A hand-turned nut sets the height of a clothes rail. It closes plastic fingers round a 19.0 mm sliding tube by drawing a cone over them.

Interfaces, from the shoulder of the collar that carries it, z up:
- Collar thread: right-hand, pitch 3, four turns from z = 10, root 24.3 mm and crest 25.5 mm there, on a wall with 1° draft.
- Finger tips: 22.6 mm across at z = 37, with a 10° cone a side below.
- The collar's body ends at z = 4; 2 mm must be free above it when the cone first touches the fingers.
- The tube passes through without touching.

Requirements:
- About 2 N m by hand, dry or damp, must be enough; the pull is then some 210 N.
- It must not work loose, and must free the tube within one turn.
- The rail's fitting comes down onto it, so its height limits the lowest setting.
- 400,000 a year.

Grip, cone and thread all fit in one PP moulding, 42 mm high. Inside, a 10° cone matches the finger tips. Above it the bore is 19.7 mm, narrowing to 19.5, and clears the tube.

The thread's lead is 3 mm on a 25.1 mm pitch diameter, or 2.2°. That is far below the friction angle of plastic, about 11°, so the nut stays set. One turn back lifts the cone by 3 mm and opens it by 0.5 mm a side, which frees the fingers.

The ridge is only 0.6 mm high with rounded crests, so the moulding strips off its core and the mould needs no unscrewing drive. Outside, the barrel tapers from 31.5 mm to a 25 mm neck, so it leaves the cavity along its axis. Eight lengthwise ribs, 0.5 mm high, give a damp hand something to turn.

CAD program (CadQuery, mm):

```python
"""Collar nut. Drawn tight: its cone lies on the fingers, and its thread bears up against the collar's.

The solid's z = 0 is the nut's lower end, 6 mm above the collar's shoulder.
"""

from math import cos, radians, tan
import cadquery as cq

DRAFT = 1
COLLAR_TOP = 4
FINGER_Z = 24
FINGER_TOP = 37
TIP_D = 22.6
CONE = 10
PITCH, TURNS, PITCH_D = 3, 4, 25.1
RIDGE_W, FLANK, CREST_R = 1.2, 30, 0.3
MALE_ROOT = 24.3
NUT_ROOT = 25.8
NUT_CREST = 24.6
THREAD_Z = 10  # where the collar's ridge starts and these diameters hold
NUT_D, NUT_NECK_D, NUT_H = 31.5, 25, 42
NUT_BELLY, NUT_NECK_Z = (15, 16), 36
NUT_GAP = 2  # left under the tight nut
NUT_BORE = 19.7
GRIPS, GRIP_R, GRIP_H = 8, 1.2, 0.5
NUT_Z = COLLAR_TOP + NUT_GAP


def slope(angle):
    return tan(radians(angle))


def thread_wall(d, z):
    """The radius at the collar's height z of the drafted wall that carries a thread."""
    return d / 2 - (z - THREAD_Z) * slope(DRAFT)


def cone_at(r):
    """Radius and collar height of a point on the cone that fingers and nut share."""
    return r, FINGER_TOP - (r - TIP_D / 2) / slope(CONE)


def thread(root_d, crest_d, z):
    """A right-hand ridge on a drafted wall, starting on +Y at height z."""
    way = 1 if crest_d > root_d else -1
    root, crest = (root_d - PITCH_D) / 2 - way * CREST_R, (crest_d - PITCH_D) / 2
    wide, narrow = (RIDGE_W / 2 - way * r * slope(FLANK) for r in (root, crest))
    # the helix's height is measured along the drafted wall
    helix = cq.Wire.makeHelix(PITCH, TURNS * PITCH / cos(radians(DRAFT)), PITCH_D / 2, angle=-DRAFT)
    section = (
        cq.Sketch()
        .polygon([(root, -wide), (crest, -narrow), (crest, narrow), (root, wide), (root, -wide)])
        .vertices(">X" if way > 0 else "<X")
        .fillet(CREST_R)
        .moved(cq.Location((PITCH_D / 2, 0, 0), (0, 0, 1), DRAFT))
    )
    ridge = cq.Workplane("XZ").placeSketch(section).sweep(helix, isFrenet=True)
    return ridge.rotate((0, 0, 0), (0, 0, 1), 90).translate((0, 0, z))


barrel = (NUT_D / 2, 0), NUT_BELLY, (NUT_NECK_D / 2, NUT_NECK_Z)
inside = [(NUT_BORE / 2, FINGER_TOP + NUT_GAP), cone_at(TIP_D / 2 - NUT_GAP * slope(CONE)), cone_at(MALE_ROOT / 2),
          *((thread_wall(NUT_ROOT, z), z) for z in (FINGER_Z, NUT_Z))]  # in the collar's heights
lean = slope(DRAFT) * (NUT_H - NUT_NECK_Z)

grip_start, grip_belly, grip_end = ((r - GRIP_R + GRIP_H, z) for r, z in barrel)
grip_path = cq.Workplane("XZ").moveTo(*grip_start).threePointArc(grip_belly, grip_end)
grip = cq.Workplane("XY").moveTo(*grip_start).circle(GRIP_R).sweep(grip_path)

nut = (
    cq.Workplane("XZ")
    .moveTo(*barrel[0])
    .threePointArc(*barrel[1:])
    .lineTo(NUT_NECK_D / 2 - lean, NUT_H)
    .lineTo(NUT_BORE / 2 - lean, NUT_H)
    .polyline([(r, z - NUT_Z) for r, z in inside], includeCurrent=True)
    .close()
    .revolve(360, (0, 0), (0, 1))
)
for i in range(GRIPS):
    nut = nut.union(grip.rotate((0, 0, 0), (0, 0, 1), (i + 0.5) * 360 / GRIPS))
nut = nut.union(thread(NUT_ROOT, NUT_CREST, THREAD_Z - NUT_Z - RIDGE_W))

result = nut
```
